Four identical posts carry the camera head of a patrol robot above its mast. Please design the post.

- It stands on a ring plate 6.35 mm thick and carries a head plate 12.7 mm thick. The faces between which it stands are 377.95 mm apart.
- The posts stand 67 mm to each side and 63 mm ahead of and behind the mast's axis.
- Both plates have 6.6 mm holes. M6 screws come through them from outside: 20 mm long below, 25 mm long above.
- A square cover surrounds the posts, 185 mm across inside with 43 mm corner radii. Cables and a drive fill the middle.
- The head and its drives weigh about 10 kg. Allow a sideways push of 100 N at the head; the robot lifts two of its castors before that.

The head must stay level and not sway visibly. Volume: 200 a year.

Stiffness decides this part, not strength. With four posts sharing 100 N, each takes 25 N in sway between two clamped ends. In 15.875 mm round aluminium bar, the head plate moves 25 × 378³ / (12 × 69,000 × 3,118) = 0.5 mm. The bending stress at the ends is only 12 MPa. A steel post would be stiffer, but it would put weight high up on a tall robot.

Bar of this diameter is used as bought. It is cut, faced to 377.95 mm and tapped, so there is almost nothing to machine. Equal length matters most, because it sets the head level. Facing all four to one stop gives that.

Each end has an M6 thread 16 mm deep. The screws reach in 13.7 mm below and 12.3 mm above, about two diameters, and do not bottom. The edges have a 0.5 mm chamfer. Both ends are alike, so the post cannot be fitted upside down.

The part in OpenSCAD (millimetres):

```openscad
// Pillar.

$fn = 96;
eps = 0.01;

PITCH = 1;  // ISO metric coarse, M6
HEAD_BASE_T = 12.7;
NECK_Z = 1307;
HEAD_BASE_Z = NECK_Z - HEAD_BASE_T;
RING_Z = 910;
RING_T = 6.35;
RING_TOP = RING_Z + RING_T;
PILLAR_D = 15.875;
PILLAR_THREAD = 16;
PILLAR_L = HEAD_BASE_Z - RING_TOP;
CHAMFER = 0.5;

// A hole down from the origin.
module bore(diameter, depth) {
    translate([0, 0, -depth])
        cylinder(d = diameter, h = depth + eps);
}

// A blind thread, drilled three pitches deeper.
module tapped(size, depth) {
    bore(size, depth);
    bore(size - PITCH, depth + 3 * PITCH);
}

module rod(diameter, length) {
    r = diameter / 2;
    rotate_extrude()
        polygon([
            [0, 0],
            [r - CHAMFER, 0],
            [r, CHAMFER],
            [r, length - CHAMFER],
            [r - CHAMFER, length],
            [0, length]
        ]);
}

difference() {
    rod(PILLAR_D, PILLAR_L);
    translate([0, 0, PILLAR_L]) tapped(6, PILLAR_THREAD);
    rotate([180, 0, 0]) tapped(6, PILLAR_THREAD);
}
```
